Under a powered exercise chair, a 40 × 40 × 2 mm beam butts against the middle of the front face of a cross tube of the same section. Two push rods pull and push on lugs under the cross tube, 124 mm either side of the beam, and each twists the tube with up to 112 N m. Design the reinforcement that carries this twist into the beam and keeps the thin cross tube square at the joint. One goes on each side of the beam, whose side faces lie 20 mm from the joint's middle. The next parts on the cross tube begin 100 mm from the middle. The joint is never taken apart. The need is 4,000 a year.

A butt weld alone would feed the twist into the 2 mm front wall of the cross tube. A plate that rings the whole tube takes it from all four walls and holds them square to each other.

The collar is 4 mm S355, laser-cut flat. Its opening is 40.3 mm square, so it slides along the tube to the beam. An 11 mm rim surrounds the opening, with the outer corners rounded to 11 mm.

A tail runs 30 mm forward from the tube's front face and lies flat on the beam's side. At its end it is 40 mm high, like the beam, and it grows taller toward the rim, so it can be welded along the beam's edges, and the twist arrives in the beam as bending over a length instead of at the cut end. The rim slopes down into the tail, which avoids a sharp step there.

One flat profile serves both sides.

The part in build123d (millimetres):

```python
"""Cross collar."""

from build123d import *

TUBE_R = 3  # corner radius of all square tube
LUG_T = 4
BEAM_W = 40
COLLAR_RIM = 11
COLLAR_TAIL = 30
CROSS_FIT = BEAM_W + 0.3

rim, tail = BEAM_W / 2 + COLLAR_RIM, -BEAM_W / 2 - COLLAR_TAIL
with BuildPart() as collar:
    with BuildSketch():
        Polygon((rim, -rim), (rim, rim), (-BEAM_W / 2, rim), (tail, BEAM_W / 2), (tail, -BEAM_W / 2), (-BEAM_W / 2, -rim), align=None)
        fillet(vertices().filter_by_position(Axis.X, -rim, rim), COLLAR_RIM)
        fillet(vertices().group_by(Axis.X)[0], 2)
        RectangleRounded(CROSS_FIT, CROSS_FIT, TUBE_R, mode=Mode.SUBTRACT)
    extrude(amount=LUG_T)

result = collar.part
```
